Please design the piston of a double-acting air cylinder with a 40 mm bore and a 100 mm stroke. Air at up to 8 bar loads it with up to 1,005 N, at up to 0.5 m/s.

The end caps' inner faces are 129 mm apart. On each side a rubbery bumper ring, 30.2 mm across and 3.5 mm high, must stand 1.5 mm proud of the piston. The rod ends in an 11.96 mm spigot that passes through the piston, sealed by an 11.5x1.5 O-ring. Two cushion spears clamp the piston on the rod; their end faces are 18 mm across and 22 mm apart.

It carries a catalogue seal for a 31 mm groove, 3.5 mm wide, and a split guide ring, 39.8 mm outside, 1.45 mm thick and 7.8 mm wide. The metal must never touch the bore. The air brings no oil. Quantity is 20,000 a year.

The length follows from the caps: 129 − 100 − 2 × 1.5 = 26 mm. Everything on the piston is round, so it is turned from 6061-T6 bar.

The outside is 39.5 mm, 0.25 mm clear of the bore all round. The guide ring sits in a groove of 36.9 mm, 8 mm wide, and stands 0.15 mm proud, so it touches before the metal does. The seal has its own groove, with 4.5 mm of metal between the two.

Each face has a recess of 30 mm, 2 mm deep. It grips the bumper by 0.2 mm and leaves 1.5 mm of it proud. The two recess floors are the 22 mm apart that the spears need.

The 12 mm hole slips over the rod's spigot. At the front floor it widens to 14.3 mm for the O-ring, which is squeezed from 1.5 to 1.17 mm and shut in by the spear.

CAD program (OpenSCAD, mm):

```openscad
// Piston.

$fn = 96;

GROOVE = 2;
BORE = 40;
PISTON = 39.5;
PISTON_L = 26;
HUB = 12;
HUB_SEAL = 14.3;
BUMPER = 30;
BUMPER_SUNK = 2;
SEAL_Z = 5;
SEAL_W = 3.5;
SEAL_ROOT = 31;
BAND_Z = 13;
BAND_W = 8;
BAND_ROOT = 36.9;
PISTON_LINE = [[PISTON - 1, 0], [PISTON, 1], [PISTON, PISTON_L - 1], [PISTON - 1, PISTON_L]];
eps = 0.01;

// Revolves (diameter, z) points, closed to the axis.
module spin(line) {
    rotate_extrude()
        polygon([
            [0, line[0][1]],
            for (p = line) [p[0] / 2, p[1]],
            [0, line[len(line) - 1][1]]
        ]);
}

// A round of diameter d from z0 to z1.
module disc(d, z0, z1) {
    translate([0, 0, z0])
        cylinder(d = d, h = z1 - z0);
}

module groove(root, z, w) {
    translate([0, 0, z])
        rotate_extrude()
            translate([root / 2, 0])
                square([(BORE + 1 - root) / 2, w]);
}

difference() {
    spin(PISTON_LINE);
    groove(SEAL_ROOT, SEAL_Z, SEAL_W);
    groove(BAND_ROOT, BAND_Z, BAND_W);
    disc(HUB, -eps, PISTON_L + eps);
    disc(BUMPER, -eps, BUMPER_SUNK);
    disc(BUMPER, PISTON_L - BUMPER_SUNK, PISTON_L + eps);
    disc(HUB_SEAL, BUMPER_SUNK - eps, BUMPER_SUNK + GROOVE);  // squeezes its O-ring onto the rod's spigot
}
```
